Job: hold and protect the circuit board of an ultrasonic distance sensor on the front of a school robot. The board should go in without screws.

Positions are from the midpoint between the sensor's two cans, seen from the front, in mm:
- Cans: 16 diameter, 21 apart, on the front of a 1.6 thick board, facing forward. The board's outline may follow this part.
- Socket: 10.2 wide, on the board's front at the top middle, opening upwards for a plug.
- Solder pins stand 1.4 out behind the board; small components sit there too.
- Mounting: a flat face behind, with two snap-pin holes at 3.8 below and 4.2 above the midpoint. Pins are 4.7 with 5.7 collars and 5.5 lips, and enter 7.8 deep.
- The chassis's front edge lies 15.5 below the midpoint.

It sees handling by children and its own light weight. Dry rooms. 2,000 per year.

A shallow tray open to the front lets the board drop in and the cans look out. It has snap features and pin holes, so I mould it in ABS, which bends enough for the catches.

It is 48 mm wide, about 28 mm high and 11 mm deep, with 1.5 mm walls. Its lower edge, 12 mm under the cans' midpoint, clears the chassis by 3.5 mm.

The two pin holes need 7.8 mm of depth, so they stand in bosses rising from the back. That sets the board's seat at 7.9 mm, on four ribs, and leaves 6.4 mm behind it for solder pins and components. Over the bosses only 0.1 mm is left, so the board's back must stay bare there: a strip 8 mm wide in the middle, from 7.8 mm below the midpoint to 8.2 mm above it.

Two barbs, 6 mm wide and 0.8 mm proud of the wall, hold the board with 0.2 mm of play. Windows through the back behind them let the mould form the undersides straight, without slides. A notch 11.2 mm wide in the top rim clears the socket. Outer walls are drafted 1.5°.

CAD program (build123d, mm):

```python
"""Ranger housing. Its back lies on z = 0, and it opens to +z."""

import math
from build123d import *

DRAFT, BORE_DRAFT = 1, 1.5
UP = (Align.CENTER, Align.CENTER, Align.MIN)
PITCH = 8
MODULE = 7.8
BRICK_HOLE = 4.8
BRICK_CBORE, BRICK_CBORE_H = 6, 0.9
CHASSIS_TOP = 52
DECK_TOP = CHASSIS_TOP + MODULE
CARRIER_BOSS = 7.9
BOSS_LINK = 4
PCB = 1.6
SENSOR_SOCKET = (5.1, 10.2, 8.1, 4, 2, 0.8, -0.35)  # Grove, HY 2.0
POST_SOCKETS = (MODULE / 2, MODULE / 2 + PITCH)
RANGER_Z = 67.5
RANGER_HALF = [(0, 14.8), (20.5, 16.3), (24, 10.5), (24, -7.5), (17, -12)]
RANGER_DEPTH, RANGER_WALL, RANGER_R, RANGER_DRAFT = 11, 1.5, 2.5, 1.5
RANGER_SEAT = 7.9
RANGER_RIBS, RANGER_RIB = [(x, y) for x in (-15, 15) for y in (-9.3, 13.2)], (1.1, 3.4)
HOOK_V, HOOK_W, HOOK_BARB, HOOK_WINDOW, HOOK_PLAY = 1.5, 6, 0.8, 2.6, 0.2


def lean(height, angle=DRAFT):
    return height * math.tan(math.radians(angle))


def tube(d, height, angle=DRAFT, mode=Mode.ADD):
    """A drafted boss that stands on the current places."""
    Cone(d / 2, d / 2 - lean(height, angle), height, align=UP, mode=mode)


def bore(d, depth, angle=BORE_DRAFT):
    """A drafted hole that widens from the current places along their z."""
    Cone(d / 2, d / 2 + lean(depth, angle), depth, align=UP, mode=Mode.SUBTRACT)


def brick_holes(places, far=BRICK_CBORE):
    """Beam holes, one module long, narrowest in the middle and counterbored at both ends, from each place along its z."""
    land = MODULE / 2 - BRICK_CBORE_H
    for turn, wide in ((180, BRICK_CBORE), (0, far)):
        halves = [place * Location((0, 0, MODULE / 2), (turn, 0, 0)) for place in places]
        with Locations(*halves):
            bore(BRICK_HOLE, land)
        with Locations(*[half * Pos(0, 0, land) for half in halves]):
            bore(wide - 2 * lean(BRICK_CBORE_H, BORE_DRAFT), BRICK_CBORE_H)


def ranger_sketch(inset):
    """The housing's outline at its open front."""
    with BuildSketch() as outline:
        Polygon(*RANGER_HALF[::-1], *[(-x, y) for x, y in RANGER_HALF[1:]], align=None)
        fillet(outline.vertices(), RANGER_R)
        if inset:
            offset(amount=-inset)
    return outline.sketch


def ranger_body(inset):
    with BuildPart() as body:
        extrude(Plane.XY.offset(RANGER_DEPTH) * ranger_sketch(inset), RANGER_DEPTH - inset, dir=(0, 0, -1), taper=RANGER_DRAFT)
    return body.part


HOOK_AT, HOOK_CATCH = RANGER_HALF[2][0] - RANGER_WALL, RANGER_SEAT + PCB + HOOK_PLAY
RANGER_SOCKETS = [(0, DECK_TOP + z - RANGER_Z) for z in POST_SOCKETS]


def hook_windows():
    """The room behind each barb, open through the back."""
    with BuildPart() as windows:
        for z, out, less in ((0, 0.2, 0), (HOOK_CATCH, 0.05, lean(HOOK_CATCH, 3))):
            with BuildSketch(Plane.XY.offset(z)):
                with Locations((HOOK_AT + out, HOOK_V)):
                    Rectangle(HOOK_WINDOW - less, HOOK_W + 1.4 - 2 * less, align=(Align.MAX, Align.CENTER))
        loft()
        mirror(about=Plane.YZ)
    return windows.part


def socket_notch():
    """Where the board's socket passes over the rim."""
    with BuildPart() as notch:
        with Locations((0, RANGER_HALF[0][1], RANGER_SEAT + PCB - 0.1)):
            Box(SENSOR_SOCKET[1] + 1, 6, 2, align=UP)
    return notch.part


with BuildPart() as housing:
    add(ranger_body(0))
    chamfer(housing.faces().sort_by(Axis.Z)[0].edges(), 0.4)
    add(ranger_body(RANGER_WALL), mode=Mode.SUBTRACT)
    with Locations(*RANGER_SOCKETS):
        tube(CARRIER_BOSS, MODULE, DRAFT / 2)
    with Locations((0, sum(y for _, y in RANGER_SOCKETS) / 2)):
        Box(BOSS_LINK, PITCH, MODULE, align=UP)
    brick_holes([Pos(*at) for at in RANGER_SOCKETS])
    with BuildSketch(Plane.XY.offset(RANGER_WALL)):  # ribs under the board
        with Locations(*RANGER_RIBS):
            Rectangle(*RANGER_RIB)
    extrude(amount=RANGER_SEAT - RANGER_WALL, taper=DRAFT / 2)
    with BuildSketch(Plane.XZ.offset(-HOOK_V)):  # barbs that hold the board
        Polygon((HOOK_AT - HOOK_BARB, HOOK_CATCH), (HOOK_AT + 0.5, HOOK_CATCH), (HOOK_AT + 0.5, RANGER_DEPTH), (HOOK_AT, RANGER_DEPTH), (HOOK_AT - HOOK_BARB, HOOK_CATCH + 0.3), align=None)
        mirror(about=Plane.YZ)
    extrude(amount=HOOK_W / 2, both=True)
    add(hook_windows(), mode=Mode.SUBTRACT)
    add(socket_notch(), mode=Mode.SUBTRACT)

result = housing.part
```
